Fingers and dropped screws must stay out of a pinion and its felt oiling wheel, which turn under a robot track's carriage.

- Datum: pinion axis and carriage underside; x toward the rack, y toward the track's front.
- Pinion: 34 mm radius, 40 to 65 mm down; below it hangs a hub of 25 mm radius, and its end screw reaches 114 mm down.
- Oiling wheel: 21 mm radius at x = 12.7, y = 76, level with the pinion. It may drip.
- Drive plate: on the carriage's underside, 20 mm thick, x = -66 to 82, y = ±100. M6 threads in its edges, 10 mm down: x = -30 in front, x = -30 and -4 behind.
- Rack side: a fixed ledge, 66 to 86 mm down, begins at x = 32, and the drive moves up to 2 mm toward it. The teeth of the rack on the ledge reach x = 30, and the roof of the rack's guard, 31 to 33 mm down, reaches x = 23.8.
- Room: 150 mm down, y = ±113.
- 60 a year.

A tray with a low wall toward the rack closes the other sides and catches most drips. It is one piece of 2 mm DC01, laser cut, with four walls folded up from the floor. The walls do not meet at the corners, so no welding is needed.

The front and rear walls are 200 mm apart inside and fit over the drive plate's edges, where three screws hold them through 7 mm holes. The cover therefore moves with the drive when the mesh is set.

The floor's inside lies 118 mm down, 4 mm below the pinion's end screw. The three high walls stop 2 mm short of the carriage. Beside the guard's roof the front and rear walls end at x = 20, which leaves 1.8 mm to the roof with the drive fully in.

With no wall toward the rack, the cover would not keep fingers out: between its floor and the ledge's underside that side would be open 32 mm high. So the floor runs on to x = 30 and folds up there into a fourth wall that ends 90 mm down, 4 mm below the ledge and 3 mm clear of the hub. From 36 mm down, 3 mm below the guard's roof, the front and rear walls run on to x = 26. This leaves 4 mm to the rack's teeth and 6 mm to the ledge, and 2 mm less with the drive fully in.

Between the drive plate and the guard's roof 11 mm stay open, enough for a slim finger, and the cover cannot close them. The guard's designer is asked to fold up the roof's edge at x = 23.8 into a lip that stands 7 mm above the roof, which leaves 4 mm under the drive plate.

The part in build123d (millimetres):

```python
"""Pinion cover. A folded tray under both pinions, with a low wall toward the rack; z = 0 is the underside of its floor, z points up, and y points to the track's rear, against the brief's y."""

from typing import NamedTuple
from build123d import *

class Holes(NamedTuple):
    """Like holes: "plain", "tap" or "ream"; through unless a depth is given; head is a counterbore's diameter and depth."""
    kind: str
    d: float
    at: list
    depth: float = 0
    head: tuple = ()
    fine: float = 0


def grid(xs, ys):
    return [(x, y) for x in xs for y in ys]


def pair(half, middle=0):
    return (middle - half, middle + half)


slide_x0 = -66
slide_len = 200
slide_t = 20
cover_x1, cover_drop, cover_top, cover_t, cover_relief = 20, 120, 2, 2, 2
low_wall_x, low_wall_drop = 30, 90  # keeps fingers out below the rack's ledge
wing_x, wing_drop = 26, 36  # the front and rear walls run on below the roof of the rack's guard
cover_rear_holes, cover_front_holes = ([Holes("tap", 6, grid(xs, (slide_t / 2,)), 12)] for xs in ((-30, -4), (-30,)))
cover_screws = [(x, side) for side, groups in ((1, cover_rear_holes), (-1, cover_front_holes)) for x, _ in groups[0].at]
from_left = (Align.MIN, Align.CENTER)


def folded_angle(foot, height, t, y0, y1):
    """A folded angle along y: its foot lies on z = 0 toward +x, its leg stands at x = 0; inner radius 1.5 t."""
    with BuildPart() as angle:
        with BuildSketch(Plane.XZ.offset(-y1)) as section:
            Polygon((0, 0), (foot, 0), (foot, t), (t, t), (t, height), (0, height), align=None)
            fillet(section.vertices().sort_by_distance((t, t, 0))[0], 1.5 * t)
            fillet(section.vertices().sort_by_distance((0, 0, 0))[0], 2.5 * t)
        extrude(amount=y1 - y0)
    return angle.part


outer, high, half = 2.5 * cover_t, cover_drop - cover_top, slide_len / 2 + cover_t
x0 = slide_x0 - cover_t - 1
start = x0 + outer + cover_relief
walls = [(x0, 0, 0, high, pair(half - outer - cover_relief)), (low_wall_x, 0, 180, cover_drop - low_wall_drop, pair(half - outer - cover_relief)),
         (0, half, -90, high, (start, cover_x1)), (0, -half, 90, high, (-cover_x1, -start))]
with BuildPart() as cover:
    with BuildSketch(), Locations((x0 + outer, 0)):
        Rectangle(low_wall_x - x0 - 2 * outer, 2 * (half - outer), align=from_left)
    extrude(amount=cover_t)
    for x, y, turn, height, span in walls:
        wall = folded_angle(2 * outer, height, cover_t, *span)
        with Locations(Location((x, y, 0), (0, 0, turn))):
            add(wall)
    with Locations(*[(cover_x1, y, outer) for y in pair(half - cover_t / 2)]):  # the wings start above the bend
        Box(wing_x - cover_x1, cover_t, cover_drop - wing_drop - outer, align=(Align.MIN, Align.CENTER, Align.MIN))
    for x, side in cover_screws:
        with Locations((x, side * half, cover_drop - slide_t / 2)):
            Cylinder(3.5, 2 * cover_t, rotation=(90, 0, 0), mode=Mode.SUBTRACT)

result = cover.part
```
